Please design the pinion that lets a small motor turn a toy quadcopter's rotor. Measure along the shaft from the motor's face.

The motor shaft is 1.0 mm, knurled, and 5 mm long. The mating wheel is acetal: 69 teeth, module 0.3, 20° pressure angle, profile shift −0.3. Its axis is 12.03 mm from the shaft's, and its teeth lie 1.9 to 4.1 mm from the face, 0.3 mm further at rest. Both gears together should have about 0.08 mm of backlash, of which the wheel's teeth give 0.03.

The motor is fitted with the pinion already on it, through a 4.8 mm hole. A wall lies 6.1 mm from the face.

It carries 1 mN·m in hover at 28,000 rpm and 2.1 mN·m at most. It must not slip between 0 and 40 °C, dry or damp, and should run quietly with a trace of grease. We use 120,000 a year.

The centres fix the tooth count: 2 × 12 / 0.3 is 80 teeth in all, so 11 are left for the pinion, with 0.03 mm of play on the centres.

Eleven teeth would be undercut at the root. A profile shift of +0.3 removes most of that and matches the wheel's −0.3. The tip circle is then 4.08 mm, which passes the 4.8 mm hole.

I mould it in PA6, which runs quietly against acetal. At 2.1 mN·m the tooth force is 2.1 / 1.65 = 1.3 N, and the root stress about 1.3 / (2.2 × 0.3 × 0.3) = 7 MPa, which is low for nylon.

The width is 3.2 mm, half a millimetre more than the wheel at either end, so the whole wheel tooth stays in mesh when the wheel drops at rest, or if the pinion is pressed on slightly off.

The bore is 0.94 ± 0.032 mm, so it is at least 0.028 mm tight on the knurl when dry at 20 °C. Damp air swells nylon by about 1%, and 40 °C by another 0.2%, which opens the bore by 0.011 mm and leaves 0.017 mm. Even if the damp nylon relaxes to a modulus of 300 MPa, it presses on the shaft with 300 × 0.017 / (1.0 × 1.7) = 3 MPa, where 1.7 allows for the hub's wall. With a friction of 0.2 over 3 mm of bore that holds 0.2 × 3 × π × 1.0 × 3 × 0.5 = 2.8 mN·m, more than the 2.1 mN·m at most, and the knurl's bite comes on top. A small flare at one end starts it on the shaft.

CAD program (FreeCAD, mm):

```python
"""Pinion. z = 0 is its end away from the motor, 4.6 mm from the motor's face; the flared end points to the motor, 1.4 mm from the face."""

import math
import FreeCAD as App
import Part
from FreeCAD import Vector

MODULE = 0.3
PINION_TEETH = 11
SHIFT = 0.3
BACKLASH = 0.06
PINION_W = 3.2
PINION_BORE = 0.94


def tan(degrees):
    return math.tan(math.radians(degrees))


def polar(r, degrees):
    return Vector(r * math.cos(math.radians(degrees)), r * math.sin(math.radians(degrees)), 0)


def gear_face(teeth, shift):
    """Involute teeth of 20 degrees, one of them centred on +x."""
    pitch = MODULE * teeth / 2
    base, tip, root = pitch * math.cos(math.radians(20)), pitch + MODULE * (1 + shift), pitch - MODULE * (1.25 - shift)
    involute = lambda r: math.tan(math.acos(min(base / r, 1))) - math.acos(min(base / r, 1))
    thick = MODULE * (math.pi / 2 + 2 * shift * tan(20)) - BACKLASH / 2
    half = lambda r: math.degrees(thick / (2 * pitch) + involute(pitch) - involute(r))
    flank = [max(base, root), (max(base, root) + tip) / 2, tip]
    edges = []
    for k in range(teeth):
        at, step = 360 * k / teeth, 360 / teeth
        if base > root:
            edges.append(Part.makeLine(polar(root, at - half(root)), polar(base, at - half(base))))
        edges.append(Part.Arc(*[polar(r, at - half(r)) for r in flank]).toShape())
        edges.append(Part.makeLine(polar(tip, at - half(tip)), polar(tip, at + half(tip))))
        edges.append(Part.Arc(*[polar(r, at + half(r)) for r in reversed(flank)]).toShape())
        if base > root:
            edges.append(Part.makeLine(polar(base, at + half(base)), polar(root, at + half(root))))
        edges.append(Part.makeLine(polar(root, at + half(root)), polar(root, at + step - half(root))))
    return Part.Face(Part.Wire(edges))


pinion = gear_face(PINION_TEETH, SHIFT).extrude(Vector(0, 0, PINION_W))
bore = PINION_BORE / 2
pinion = pinion.cut(Part.makeCylinder(bore, PINION_W))
pinion = pinion.cut(Part.makeCone(bore, bore + 0.15, 0.2, Vector(0, 0, PINION_W - 0.2)))

result = pinion
Part.show(result)
```
